A lidar stands on a short pedestal on a robot's nose. The pedestal has a foot plate, a top plate and, between them, the upright that this brief asks for.

- Distance between the two plates: 178 mm. Both are aluminium and are joined to it for good.
- The foot plate's screws stand on a 121 mm circle, with 7 mm heads, and are driven straight down past the upright.
- The lidar's screws stand on a 56 mm circle, with 7 mm heads, and are driven up from inside.
- The lidar's 4 mm lead comes down behind the upright and enters it from the rear, 96 mm above the foot plate, through a rubber grommet for a 24 mm hole.
- Someone may lean on the lidar with 100 N, 286 mm above the foot plate. The lidar must not stay tilted.
- Outdoors in rain.
- 200 a year.

The two screw circles set the room: the inside must be wider than 63 mm, and the outside must stay under 114 mm. A round tube of 90 × 2.5 mm lies between them, and its 85 mm bore leaves space for a key beside the lidar's screws.

I choose 6061, which welds to the aluminium plates. The tube is sawn to 178 mm with square ends, since these set the lidar upright.

Leaning on it gives 100 N × 286 mm = 28.6 Nm at the foot. The section has 14,600 mm³, so the stress is 2 MPa, far below even the softened metal beside a weld. It springs back.

The rear has the 24 mm hole for the grommet, 96 mm up. It is the tube's only hole, and is made in a jig. Powder coat follows the welding.

The tube needs no vent of its own. The lead's hole lets the hot air out during welding, and the lidar's screw holes in the top plate let air out when the pedestal is dipped before coating. An M3 vent near the top, closed by a screw, would only add a tapped hole and a way in for rain.

The model, in FreeCAD:

```python
"""Pedestal tube. x is forward; z is the height above the floor, with the foot plate's upper face at 516."""

import FreeCAD as App
import Part
from FreeCAD import Vector

SHOULDER_Z = 512
LIDAR_Z = 700
PEDESTAL_D = 90
PEDESTAL_WALL = 2.5
PEDESTAL_FOOT_T = 4
PEDESTAL_TOP_T = 6

LIDAR_LEAD_Z, LIDAR_LEAD_HOLE = 612, 24
PEDESTAL_SPAN = (SHOULDER_Z + PEDESTAL_FOOT_T, LIDAR_Z - PEDESTAL_TOP_T)

low, top = PEDESTAL_SPAN
tube = Part.makeCylinder(PEDESTAL_D / 2, top - low, Vector(0, 0, low))
bore = Part.makeCylinder(PEDESTAL_D / 2 - PEDESTAL_WALL, top - low, Vector(0, 0, low))
tube = tube.cut(bore)
lead_hole = Part.makeCylinder(
    LIDAR_LEAD_HOLE / 2, PEDESTAL_D, Vector(0, 0, LIDAR_LEAD_Z), Vector(-1, 0, 0)
)
tube = tube.cut(lead_hole)  # also vents the welds

result = tube
Part.show(result)
```
